- Middle deck of an underwater vehicle's frame; 10 a year. x, y from the centre, in mm.
- Below: four posts, M8 screws from above at (±85, ±100).
- Above: six M6 tie rods at (0, ±125) and (±212, ±125) hold the upper frame; 1,500 N in all when hoisted.
- Screws from below, M6: level thrusters at (±90.2, ±276.9) and (±110, ±192.1); trim weights at (±130.5, ±161.7) and (±151.7, ±140.5).
- Each level thruster pushes 50 N, 62 mm under the plate.
- Passing through: a 50 mm pipe at the centre; foam blocks of 130 x 104, corners 15, at (±125, 0); cables within x = ±36, y = ±(247 to 277).
- Room: 480 x 630, less a radius of 70 round upright shafts at (±212, ±286).
- Fresh and salt water; nuts above can't be reached.
- The frame is earthed and guarded by zinc anodes above; both reach the plate through the tie rods and go on down through the posts, 20 mm across; rods and posts need bare metal here.

With no access from above, every M6 screw and rod needs its thread in the plate itself: 22 holes. At 10 mm thick, aluminium 6061-T6 gives each of them 10 mm of thread. Even if only two tie rods shared the 1,500 N of hoisting, each would see 750 / 20.1 = 37 MPa. A level thruster's moment is 50 x 0.062 = 3.1 N m over two screws.

The outline is cut flat, then the holes are drilled and tapped, and the plate is hard anodised against the water, with the 22 threads plugged and a spot of 22 mm masked on the underside round each M8 hole. A hard coat of 0.05 mm, half of it growth, would narrow an M6 thread by 0.1 mm, so that screws could jam, and would cut the plate and the posts off from earth and anodes. The plate narrows toward both ends to pass the upright thrusters, and its corners are rounded to 20 mm.

Five windows serve what passes through. The middle one, 80 x 200, passes the pipe with room to spare. Two of 90 x 112 at the ends take the rising cables. The foam windows are 131 x 105, half a millimetre clear on each side. Between the middle window and each end window a web 72 mm wide remains, which carries one central tie rod.

The model, in CadQuery:

```python
"""Main plate."""

import math
import cadquery as cq

CORNERS = [(-1, -1), (1, -1), (-1, 1), (1, 1)]
CLEAR = {2: 2.4, 3: 3.4, 4: 4.5, 5: 5.5, 6: 6.6, 8: 9, 10: 10.2}  # clearance holes
CEILING_Z = 143
DRIVE_X, DRIVE_Y, DRIVE_Z, DRIVE_ANGLE = 110, 243, 85, 45  # level thrusters, at the duct's middle
MOUNT_HOLES = [(10, 38), (-36, -36)]  # a level thruster's bolts, outboard and ahead of its pad: a straight key passes duct and pod from below
TRIM_AFT, TRIM_ASIDE, TRIM_PITCH = 87, 43, 30  # each pair of screws for trim weights: how far its middle lies behind and beside the duct's middle, and its pitch


def around(points):
    """The points of one quarter, in all four."""
    return [(sx * x, sy * y) for sx, sy in CORNERS for x, y in points]


def mirrored(points):
    """A closed outline from the corners of its rear right quarter, listed from the stern forward."""
    side = [*points, *[(x, -y) for x, y in reversed(points)]]
    return [*[(-x, y) for x, y in side], *reversed(side)]


DUCT_L = 56
DRIVE_WAYS = [cq.Vector(-sx * math.sin(math.radians(DRIVE_ANGLE)), sy * math.cos(math.radians(DRIVE_ANGLE)), 0) for sx, sy in CORNERS]
DRIVE_FRAMES = [cq.Plane(cq.Vector(sx * DRIVE_X, sy * DRIVE_Y, DRIVE_Z) + way * (DUCT_L / 2), (0, 0, 1), way) for (sx, sy), way in zip(CORNERS, DRIVE_WAYS)]
PAD_Z = -28
MOUNT_BOLTS = [f.toWorldCoords((0, sx * sy * out, PAD_Z + ahead)).toTuple()[:2] for f, (sx, sy) in zip(DRIVE_FRAMES, CORNERS) for out, ahead in MOUNT_HOLES]
TRIM_STATIONS = [cq.Plane(cq.Vector(sx * DRIVE_X, sy * DRIVE_Y, CEILING_Z) - way * TRIM_AFT + cq.Vector(-way.y, way.x, 0) * (sx * sy * TRIM_ASIDE), way, (0, 0, -1)) for (sx, sy), way in zip(CORNERS, DRIVE_WAYS)]
TRIM_HOLES = [(s * TRIM_PITCH / 2, 0) for s in (1, -1)]
TRIM_BOLTS = [station.toWorldCoords(hole).toTuple()[:2] for station in TRIM_STATIONS for hole in TRIM_HOLES]
MAIN_PLATE_T = 10
MAIN_PLATE = [(60, 296), (112, 282), (135, 255), (160, 205), (224, 140)]
POSTS = around([(85, 100)])
SADDLE_Y = 125
TIE_X = 212
TIE_BOLTS = [(x, y) for y in (-SADDLE_Y, SADDLE_Y) for x in (-TIE_X, 0, TIE_X)]
BELLY_FOAM_X, BELLY_FOAM_SIZE, BELLY_FOAM_R = 125, (130, 104), 15
MAIN_PLATE_HOLES = [(POSTS, CLEAR[8]), (TIE_BOLTS + TRIM_BOLTS + MOUNT_BOLTS, 6)]

FOAM_PLAY = 1


def windows(places, width, height, r):
    """Plugs for openings with rounded corners, through the plate."""
    return (
        cq.Workplane("XY")
        .pushPoints(places)
        .rect(width - 2 * r, height - 2 * r)
        .offset2D(r)
        .extrude(MAIN_PLATE_T)
    )


plate = (
    cq.Workplane("XY")
    .polyline(mirrored(MAIN_PLATE))
    .close()
    .extrude(MAIN_PLATE_T)
    .edges("|Z")
    .fillet(20)
    .cut(windows([(0, -228), (0, 228)], 90, 112, 12))  # the thrusters' cables rise here
    .cut(windows([(-BELLY_FOAM_X, 0), (BELLY_FOAM_X, 0)], *(side + FOAM_PLAY for side in BELLY_FOAM_SIZE), BELLY_FOAM_R))
    .cut(windows([(0, 0)], 80, 200, 20))
)
for places, d in MAIN_PLATE_HOLES:
    plate = plate.cut(cq.Workplane("XY").pushPoints(places).circle(d / 2).extrude(MAIN_PLATE_T))

result = plate
```
